Design the front upper rail of a stand in which a log hangs on wires. Stations are measured along the rail from its middle, positive to the right.

1. Two 20 mm square posts meet it from below at -530 and +600. Two 20 mm square cross members meet it from behind at -386 and +272. Each has an M5 thread in the centre of its end.
2. Its ends line up with the floor rail's, at -630 and +630.
3. Ropes of 2 mm come up at -267 and +339 and pull with about 10 N at most. Each ends in a stop 5 mm in diameter and 6 mm long.
4. A stop-button box sits on top at +550, with two 5.5 mm holes 86 mm apart along the rail, in lugs that end at +498 and +602. A hand may push it down with 100 N.
5. Joints should be hidden, yet tightened with a plain hexagon key. Indoors; one a year.

The push on the button sets the load. It acts 50 mm from one post on a span of 1,130 mm, so the moment is 100 x 50 x 1,080 / 1,130 = 4,780 N mm, or about 6.5 MPa in a 20 mm slotted profile. The ropes and cross members add less than that. Sawn 6063-T6 stock is ample.

The slots do most of the joining. Screw heads from posts and cross members slide along inside them, and the button box bolts to nuts in the top slot, so neither needs a machined seat. To tighten the hidden screws, 4.2 mm holes go right through the rail: upright at the posts, level at the cross members. A 3 mm key passes through them. The box's right lug covers the hole at +600, so that post's screw is tightened before the box goes on; to reach it later, slacken the box and slide it 10 mm to the left. A further upright hole lies at -600.

The two rope holes are 2.5 mm. Each stop drops through the 6.2 mm slot mouth and rests on the floor 6.1 mm down, below the top face. The rail is 1,260 mm long.

The part in CadQuery (millimetres):

```python
"""Front top rail, along Z about its middle: +Z is to the right and +X is up.

The ropes' tops in WIRES are measured from the log's origin, where the stand's middle lies at FRAME_AT.
"""

import cadquery as cq

WIRES = [(0, -1, (-247, -260), 30, (24, 4, 17)), (0, 1, (-366, 80), 30, (-28, 72, 20)), (1, -1, (359, -260), 14, (-20, 7, 57)), (1, 1, (292, 264), 14, (30, -10, -2))]  # hanger, side, top, loop's length, tail
PROFILE, SLOT_W, LIP, SLOT_ROOM, SLOT_DEPTH, CORE_D = 20, 6.2, 1.8, 11, 6.1, 4.2  # 20 x 20 slot 6 profile
LONG_RAIL = 1260
FRAME_X = (LONG_RAIL - PROFILE) / 2
POST_X, NEAR_POST_X = FRAME_X - PROFILE, -530  # the near left post stands in from its corner
FRAME_AT = (20, 55)
WIRE_HOLE = 2.5


def profile_corners():
    """The outline of the slotted profile, one side after the other."""
    half, floor = PROFILE / 2, PROFILE / 2 - SLOT_DEPTH
    under, wide = half - LIP, SLOT_ROOM / 2
    knee = under - 1.6
    side = [(half, half - 1), (half, SLOT_W / 2), (under, SLOT_W / 2), (under, wide), (knee, wide), (floor, wide - knee + floor)]
    side = [(x, -y) for x, y in side] + side[::-1]
    side = side + [(half - 0.3, half - 0.3)]
    return [(x * c - y * s, x * s + y * c) for c, s in ((1, 0), (0, 1), (-1, 0), (0, -1)) for x, y in side]


POST_KEYS = (-POST_X, NEAR_POST_X, POST_X)
FRONT_HOLES, TOP_KEYS = ([x - FRAME_AT[0] for _, s, (x, _), *_ in WIRES if s == side] for side in (-1, 1))

rail = (
    cq.Workplane("XY")
    .workplane(offset=-LONG_RAIL / 2)
    .polyline(profile_corners())
    .close()
    .moveTo(0, 0)
    .circle(CORE_D / 2)
    .extrude(LONG_RAIL)
)
for d, plane, points in (
    (CORE_D, "ZY", [(z, 0) for z in POST_KEYS]),
    (CORE_D, "XZ", [(0, z) for z in TOP_KEYS]),
    (WIRE_HOLE, "ZY", [(z, 0) for z in FRONT_HOLES]),
):
    holes = cq.Workplane(plane).workplane(offset=-PROFILE / 2).pushPoints(points).circle(d / 2).extrude(PROFILE)
    rail = rail.cut(holes)

result = rail
```
